Design the right forewing of a display dragonfly that really beats its wings, slowly, indoors. It should be clear and look like an insect's wing. We build five a year, plus five mirrored ones for the left.

The wing hangs from the underside of a thin flat bar. Put the origin on the bar's centre line, 0.5 mm out from its inner edge, x toward the tip and y toward the head. The bar then covers x up to 6.5 and y from -8.1 to 8.1. Nothing may go inboard of x = 0, where the actuator bends. The hindwing's front edge runs from y = 3.5 at the root through 4.5 at x = 24 to 7.5 at x = 50.

The tip belongs between x = 51 and 65, no further forward than y = 35. The bending axis is at x = -4.75, and with the wing level its weight may load that axis with 0.02 N mm at most. It must not droop visibly under its own weight.

The weight limit and the droop pull against each other. Clear PET film of 0.05 mm gives about 0.05 g, centred 33 mm from the axis: 0.5 mN × 33 = 0.017 N mm. Film of 0.075 mm would need 0.025 and fail.

But a flat 0.05 mm strip, free for 51 mm beyond the bar, would sag more than 10 mm. So the film gets one straight pleat, about 0.45 mm deep with 30° flanks. That makes the wing tens of times as stiff as flat film and adds almost no weight. It starts at y = 6 on the root and runs 21° forward, straight to the tip. It points down, because the upper face must glue flat against the bar.

The outline is cut on a carrier and the pleat set warm. The rear edge starts at y = 4, half a millimetre from the hindwing. Only about 4 mm of the root's width lies under the bar, and the pleat takes part of that, so the bond needs care.

CAD program (CadQuery, mm):

```python
"""Forewing."""

import math
import cadquery as cq

WING_T = 0.05
WING_SPLIT, WING_GAP = 3.75, 0.5
FORE_ROOT = (0, WING_SPLIT + WING_GAP / 2)
FORE_INNER = [(0, 11.5), (3, 13.5), (7.5, 15.5), (17, 18.5), (29.5, 22)]
FORE_OUTER = [(39, 27), (46, 30), (52.5, 31.5), (56, 30.5), (57.5, 28), (56, 24.5), (50.5, 19.5), (40.5, 13), (29, 7.5), (17.5, 5), FORE_ROOT]
FORE_VEIN = (6, 21)
PLEAT_DEPTH, PLEAT_SLOPE, PLEAT_R = 0.5, 30, 0.3


def wing_outline(inner, outer):
    return (
        cq.Workplane("XY")
        .moveTo(*inner[0])
        .spline(inner[1:], includeCurrent=True)
        .spline(outer, includeCurrent=True)
        .close()
    )


def below_pleat(plane, half, reach, offset):
    """Everything under the pleated mid-surface, raised by offset along its normal."""
    slope = math.radians(PLEAT_SLOPE)
    c, s = math.cos(slope), math.sin(slope)
    bend_r = PLEAT_R + WING_T / 2
    crest, valley = bend_r * math.tan(slope / 2), bend_r * math.tan(slope)
    # ends of the bends, from the flat down to the valley
    x1, y1 = -half - crest, offset
    x2, y2 = -half + crest * c + offset * s, -crest * s + offset * c
    x3, y3 = -valley * c + offset * s, -PLEAT_DEPTH + valley * s + offset * c
    return (
        cq.Workplane(plane)
        .moveTo(-reach, offset)
        .lineTo(x1, y1)
        .tangentArcPoint((x2, y2), relative=False)
        .lineTo(x3, y3)
        .tangentArcPoint((-x3, y3), relative=False)
        .lineTo(-x2, y2)
        .tangentArcPoint((-x1, y1), relative=False)
        .lineTo(reach, offset)
        .lineTo(reach, -4 * PLEAT_DEPTH)
        .lineTo(-reach, -4 * PLEAT_DEPTH)
        .close()
        .extrude(reach, both=True)
    )


inner = FORE_INNER
outer = FORE_OUTER
vein = FORE_VEIN

root_y, forward = vein
angle = math.radians(forward)
half, reach = PLEAT_DEPTH / math.tan(math.radians(PLEAT_SLOPE)), 2 * max(outer)[0]
across_vein = cq.Plane(
    origin=(0, root_y, 0),
    xDir=(-math.sin(angle), math.cos(angle), 0),
    normal=(math.cos(angle), math.sin(angle), 0),
)
film = below_pleat(across_vein, half, reach, WING_T / 2).cut(
    below_pleat(across_vein, half, reach, -WING_T / 2)
)
film = film.intersect(wing_outline(inner, outer).extrude(2 * PLEAT_DEPTH, both=True))

result = film
```
